In a 63 A household voltage stabiliser this terminal joins the street's neutral to the house's neutral, so the whole return current crosses it. It slides lengthways into a plastic pocket 27.1 wide, 16.1 high and 32 long; from its base and middle, the two cores, 10 to 35 mm², arrive at one end at x ±7.5, 6 above the base, and screwdriver openings, 8.4 across, lie above both, 7.5 either side of mid-length. At the other end a 16 mm² lead with a ferrule 5.6 thick leaves at x -7.5 and a 2.5 mm² lead with a ferrule only 2 thick at x +7.5; 3,000 pieces are needed a year.

Two separate terminals would need a jumper and two more joints in the neutral, and a lost neutral is dangerous. One brass block, 27 x 16 x 28, carries the current instead: midway between the bores it has 28 x 16 = 448 mm², or 0.14 A/mm². It is sawn from bar, then drilled and tapped; free-cutting brass suits that.

The bores are 9 across, with a 10.6 funnel that catches strands. M8 set screws nearly fill them, so strands cannot slip past.

The thin lead needs its own size. An M8 screw in a 9 mm bore stops about 1.6 above the floor, and would hardly bite a 2 mm ferrule. So the second bore is 9 wide for only 15 mm plus its drill point, then steps down to 5. There an M4 screw closes to 0.6 and grips firmly.

The model, in build123d:

```python
"""Neutral tunnel. Both neutral poles in one block, which carries the load's return current."""

from math import radians, tan
from build123d import *

POLE_PITCH = 15
TUNNEL_W = 12
TUNNEL_H = 16
TUNNEL_L = 28
TUNNEL_BORE = 9
TUNNEL_AXIS = 6
TUNNEL_EDGE = 1
SMALL_POLE = 2
SMALL_BORE = 5
SMALL_SCREW = (4, 10)
BLIND_BORE_L = 15
NEUTRAL_TUNNEL = [pole == SMALL_POLE for pole in (1, 2)]
TERMINAL_SCREW, TUNNEL_FUNNEL = (8, 12), 10.6  # the screw all but fills the bore, so that no strand slips past it; flexible cores take ferrules
TUNNEL_SCREWS = (-7.5, 7.5)
ON_Z = (Align.CENTER, Align.CENTER, Align.MIN)
UNDER_Z = (Align.CENTER, Align.CENTER, Align.MAX)


def grid(pitch, count, centre=(0, 0)):
    return [(centre[0] + (i - (count[0] - 1) / 2) * pitch[0], centre[1] + (j - (count[1] - 1) / 2) * pitch[1])
            for i in range(count[0]) for j in range(count[1])]


def drill_point(d, angle=140):
    return d / 2 / tan(radians(angle / 2))


stepped = NEUTRAL_TUNNEL

with BuildPart() as tunnel:
    Box(TUNNEL_W + (len(stepped) - 1) * POLE_PITCH, TUNNEL_L, TUNNEL_H, align=ON_Z)
    fillet(tunnel.edges().filter_by(Axis.Y), TUNNEL_EDGE)
    for (x, _), small in zip(grid((POLE_PITCH, 0), (len(stepped), 1)), stepped):
        with Locations(Pos(x, -TUNNEL_L / 2, TUNNEL_AXIS) * Rot(90, 0, 0)):
            CounterSinkHole(TUNNEL_BORE / 2, TUNNEL_FUNNEL / 2, BLIND_BORE_L if small else TUNNEL_L, 90)  # cores of 10 to 35 mm2
            if small:
                with Locations((0, 0, -BLIND_BORE_L)):
                    Cone(0, TUNNEL_BORE / 2, drill_point(TUNNEL_BORE, 118), align=UNDER_Z, mode=Mode.SUBTRACT)
                Hole(SMALL_BORE / 2)
        for y, (d, _) in zip(TUNNEL_SCREWS, (TERMINAL_SCREW, SMALL_SCREW if small else TERMINAL_SCREW)):
            with Locations((x, y, TUNNEL_H)):
                Hole(d / 2, TUNNEL_H - TUNNEL_AXIS)

result = tunnel.part
```
